Between each pair of friction discs in a wet clutch lies a steel plate that turns with the drum and slides along it. The die-cast aluminium drum has a 140 mm bore with eight equally spaced slots, 13.9 mm wide at the narrowest and 74.6 mm deep from the axis; their flanks are usable from 69.6 to 72.5 mm from the axis, measured along the slot's centreline. The discs carry linings from 58 to 68.5 mm radius, and a toothed hub of 113 mm turns inside at another speed. In the worst position the plate is clamped with 20.7 kN and takes 315 N m from its two faces. Five are fitted in each drum, 1.5 million a year.

It is a flat blank, so I stamp it from C45 strip and tumble off the burrs. The ring runs from a 115 mm bore, 1 mm a side clear of the turning hub, to 138 mm, 1 mm clear of the drum, and covers the linings fully.

Eight lugs of 13.6 mm fill the slots with 0.3 mm of play, so the plate slides freely. They reach 73.9 mm radius and stop short of the slots' floor.

Thickness follows from the soft aluminium. 315 N m at 71 mm is 4.4 kN, or 550 N a lug. On 2.9 mm of flank and 1.75 mm of thickness that is about 110 MPa, below the casting's yield of 160. Corners have 1 mm radii for the die.

The part in FreeCAD (millimetres):

```python
"""Separator."""

import math

import FreeCAD as App
import Part
from FreeCAD import Vector

DISC_R = 69
PLATE_BORE_R = 57.5
THIN_T = 1.75
SLOTS = 8
LUG_W = 13.6
LUG_R = 73.9


def lugged(r, lug_r, lug_w, t, corner=0):
    x = math.sqrt(lug_r**2 - (lug_w / 2) ** 2)
    p1 = Vector(r / 2, -lug_w / 2, 0)
    p2 = Vector(x, -lug_w / 2, 0)
    p3 = Vector(x, lug_w / 2, 0)
    p4 = Vector(r / 2, lug_w / 2, 0)
    outline = Part.Wire([
        Part.LineSegment(p1, p2).toShape(),
        Part.Arc(p2, Vector(lug_r, 0, 0), p3).toShape(),
        Part.LineSegment(p3, p4).toShape(),
        Part.LineSegment(p4, p1).toShape(),
    ])
    lug = Part.Face(outline).extrude(Vector(0, 0, t))
    lugs = [
        lug.rotated(Vector(0, 0, 0), Vector(0, 0, 1), i * 360 / SLOTS)
        for i in range(SLOTS)
    ]
    body = Part.makeCylinder(r, t).multiFuse(lugs).removeSplitter()
    if corner:
        upright = [e for e in body.Edges if e.BoundBox.ZLength > t / 2]
        body = body.makeFillet(corner, upright)
    return body


t = THIN_T

separator = lugged(DISC_R, LUG_R, LUG_W, t, 1).cut(
    Part.makeCylinder(PLATE_BORE_R, t)
)

result = separator
Part.show(result)
```
